Between a drone's back and its wing stand four bare posts and a bundle of cables. Please fair them in, for 30 aircraft a year.

Measure y aft from the wing's leading edge and z up from the fuselage crown.
- The back is at z 0 on the centre line, falls 6 mm by y 345 and rounds off to the sides.
- The wing has a 240 mm chord. Its underside is about 55 mm above the back at its lowest.
- Posts: 14 mm across, at x ±20, y 58 and y 136.
- Cables: a bundle that rises through 34 mm holes in the back and the wing, at x 0, y 27. Two 3 mm leads part from it above the back and enter the wing at y 120.

The posts carry the wing, so the fairing only sees the airstream, 0.8 kPa at 36 m/s, and rain. It is fixed to the back before the wing is lowered onto the posts.

There is no load beyond air pressure, so this is a thin hollow skin with a smooth shape. It is printed in PA12 and painted. The wall is 1.5 mm at the widest place, about 1 mm on the flanks ahead of it and up to 5 mm toward the tail, because the inside is a smaller aerofoil. The thin part is strong enough: a flat strip 1 mm thick and 55 mm high, held only at its foot, would see 7 MPa under 0.8 kPa, and PA12 bears over 40. Its shape changes at every height, which printing gives without a tool.

Each level section is a symmetrical aerofoil with its thickest place moved aft, because the rear posts, at y 136, need as much width as the front ones. Halfway up it is 76 mm wide and 266 mm long. The posts take 54 mm of that width.

Toward the back it spreads to about 88 mm wide and 370 mm long, so the air meets no sharp corner at the foot.

The bottom is cut to the shape of the back with 0.25 mm for glue, and the top to the wing with a free gap of 0.3 mm. Behind y 215 the top is cut level, and the gap grows to about 2 mm at the tail. It is open at both ends, so the cables and posts pass through.

The model, in build123d:

```python
"""Wing pylon. Here z is measured up from the ground, and the fuselage crown lies at z 610."""

import math
from functools import cache
from build123d import *

ABOVE = (Align.CENTER, Align.CENTER, Align.MIN)
SEAM = 0.09
PRINT_WALL = 1.5
DRAFT = 1.5  # the skin leans in from the waist and from the centre plane
WAIST = 450  # the joint between the back and the cargo shell
NOSE_Y = -880
CONE_Y = 1200
TAIL_Y = 1550
NOSE_Z, NOSE_R, TAIL_Z, TAIL_R = 300, 80, 545, 37
HULL = [  # y, half width, keel, crown, widest line, fullness above and below it
    (NOSE_Y, NOSE_R, NOSE_Z - NOSE_R, NOSE_Z + NOSE_R, NOSE_Z, 2, 2),
    (-760, 118, 203, 448, 335, 2.1, 2.3),
    (-600, 148, 196, 516, 388, 2.15, 2.6),
    (-450, 166, 195, 564, 432, 2.2, 2.8),
    (-330, 174, 196, 589, WAIST, 2.25, 2.9),
    (-100, 179, 198, 610, WAIST, 2.35, 2.9),
    (100, 174, 200, 610, WAIST, 2.4, 2.9),
    (345, 160, 212, 604, WAIST, 2.35, 2.7),
    (500, 144, 245, 600, 456, 2.3, 2.5),
    (700, 120, 308, 597, 472, 2.3, 2.35),
    (900, 96, 375, 595, 492, 2.25, 2.25),
    (1100, 75, 432, 594, 514, 2.15, 2.15),
    (CONE_Y, 65, 455, 593, 524, 2.1, 2.1),
    (1400, 48, 490, 587, 538, 2, 2),
    (TAIL_Y, TAIL_R, TAIL_Z - TAIL_R, TAIL_Z + TAIL_R, TAIL_Z, 2, 2)]
WING_Z = 680
CHORD = 240
ROOT_THICK = 38.4
PANEL = 1450
TIP_CHORD = 130
TIP_THICK = 22
UPPER_SHARE = 0.62  # of the thickness, above the chord plane
SKIN_END, END_THICK, EDGE_THICK = 198, 15, 1.6  # the skins end at the rear web; a spruce edge follows
PYLON = [(585, -66, 384, 104), (612, -26, 324, 84), (640, -4, 262, 76), (686, 5, 230, 74)]  # z, nose, tail, width
PYLON_SHAPE = 1.25


def between(rows, y):
    """The row at y, on smooth curves that pass through the given rows and never overshoot them."""
    k = min(max(sum(row[0] <= y for row in rows) - 1, 0), len(rows) - 2)
    step = rows[k + 1][0] - rows[k][0]
    t = (y - rows[k][0]) / step

    def slope(i, j):
        rates = [(b[j] - a[j]) / (b[0] - a[0]) for a, b in zip(rows[max(i - 1, 0):i + 1], rows[max(i, 1):i + 2])]
        p, q = rates[0], rates[-1]
        return 2 * p * q / (p + q) if p * q > 0 else 0

    return [(1 - t) ** 2 * ((1 + 2 * t) * rows[k][j] + t * step * slope(k, j)) + t * t * ((3 - 2 * t) * rows[k + 1][j] + (t - 1) * step * slope(k + 1, j)) for j in range(1, len(rows[0]))]


def skin_point(y, angle, inset=0.0, rows=HULL):
    """A point of the skin at station y, so many degrees up from the port side, and inset below the surface."""
    if inset:
        lengthwise = skin_point(y + 1, angle, 0, rows) - skin_point(y - 1, angle, 0, rows)
        normal = lengthwise.cross(skin_point(y, angle + 1, 0, rows) - skin_point(y, angle - 1, 0, rows)).normalized()
        return skin_point(y, angle, 0, rows) - Vector(normal.X, 0, normal.Z) * (inset / (1 - normal.Y ** 2))
    half, keel, crown, widest, upper, lower = between(rows, y)
    c, s = math.cos(math.radians(angle)), math.sin(math.radians(angle))
    high, power = (crown - widest, upper) if s > 0 else (widest - keel, lower)
    r = (abs(c) ** power + abs(s) ** power) ** (-1 / power)
    x, z, lean = half * r * c, high * r * s, math.tan(math.radians(DRAFT)) * (rows is HULL)
    return Vector(x * (1 - lean * abs(z) / half * c * c), y, widest + z * (1 - lean * abs(x) / high * s * s))


def curve(points, closed=False):
    return Edge.make_spline(points, periodic=closed, parameters=list(range(len(points) + closed)))


def closed_face(*runs):
    """A face bounded by a curve through each run of points, with straight lines from one run to the next."""
    runs = [[Vector(p) for p in run] for run in runs]
    edges = []
    for run, following in zip(runs, runs[1:] + runs[:1]):
        edges += [curve(run)] if len(run) > 1 else []
        edges += [Edge.make_line(run[-1], following[0])] if (run[-1] - following[0]).length > 1e-6 else []
    return Face(Wire(edges))


def stations(first, last, step=45):
    count = max(math.ceil((last - first) / step), 3)
    return [first + (last - first) * k / count for k in range(count + 1)]


def skin_section(y, inset=0.0, rows=HULL):
    return Face(Wire([curve([skin_point(y, 235 + 10 * k, inset, rows) for k in range(36)], closed=True)]))


@cache
def hull(first, last, inset=0.0):
    return Solid.make_loft([skin_section(y, inset).outer_wire() for y in stations(first, last)])


def naca(u):
    """Thickness of a four-digit NACA section at u of its chord, as a share of the greatest."""
    return 10 * (0.2969 * math.sqrt(u) - 0.126 * u - 0.3516 * u ** 2 + 0.2843 * u ** 3 - 0.1036 * u ** 4)


def aerofoil(plane, nose, chord, thick, shape=1.0, edge=0.9):
    """A symmetric section whose chord runs along the plane's y; a shape over 1 moves the thickest place aft."""
    side = [((thick * naca(u ** shape) + edge * u) / 2, nose + chord * u) for u in ((k / 10) ** 2 for k in range(11))]
    return plane * closed_face([*side[:0:-1], *[(-x, y) for x, y in side]])


def wing_line(x, face, inset=0.0):
    """(y, z) from the nose to the rear web, on the upper (1) or lower (-1) face, x out along a panel."""
    share, ends = UPPER_SHARE if face > 0 else UPPER_SHARE - 1, []
    for chord, thick in ((CHORD, ROOT_THICK), (TIP_CHORD, TIP_THICK)):
        last = 1 - (CHORD - SKIN_END) / chord

        def at(t):
            return Vector(CHORD - chord + chord * last * t * t, share * (thick * naca(last * t * t) + (END_THICK - thick * naca(last)) * t * t))

        points = [Vector(CHORD - chord + inset, face * SEAM)]
        for k in range(1, 17):
            way = (at(k / 16 + 0.001) - at(k / 16 - 0.001)).normalized()
            points.append(at(k / 16) + Vector(way.Y, -way.X) * (face * inset if k < 16 else 0) - Vector(0, face * inset / way.X if k == 16 else 0))
        ends.append(points)
    return [tuple(a + (b - a) * (x / PANEL))[:2] for a, b in zip(*ends)]


def wing_outline(x, inset=0.0, tail=0.0):
    """The whole section in (y, z): to the rear web, or on to a trailing edge of the thickness tail."""
    upper, lower = wing_line(x, 1, inset), wing_line(x, -1, inset)
    edge = [[(CHORD, way * (tail / 2 - inset))] for way in (-1, 1) if tail]
    return closed_face([*upper[:0:-1], (upper[0][0], 0), *lower[1:]], *edge)


def wing_clearance():
    """The centre wing, grown by the 0.3 mm gap over a fairing, in its place."""
    return Solid.extrude(Plane.YZ.offset(-100) * Pos(0, WING_Z) * wing_outline(0, -0.3, EDGE_THICK), (200, 0, 0))


def fairing_sections(rows, inset=0.0):
    return [aerofoil(Plane.XY.offset(z), nose + 1.5 * inset, tail - nose - 10 * inset, width - 2 * inset, PYLON_SHAPE, 2) for z, nose, tail, width in rows]


with BuildPart() as pylon:
    loft(fairing_sections(PYLON))
    loft(fairing_sections(PYLON, PRINT_WALL), mode=Mode.SUBTRACT)
    add(hull(-120, 460, -0.25), mode=Mode.SUBTRACT)
    add(wing_clearance(), mode=Mode.SUBTRACT)
    with Locations((0, 0, WING_Z - 4)):
        Box(200, 1000, 50, align=ABOVE, mode=Mode.SUBTRACT)

result = pylon.part
```
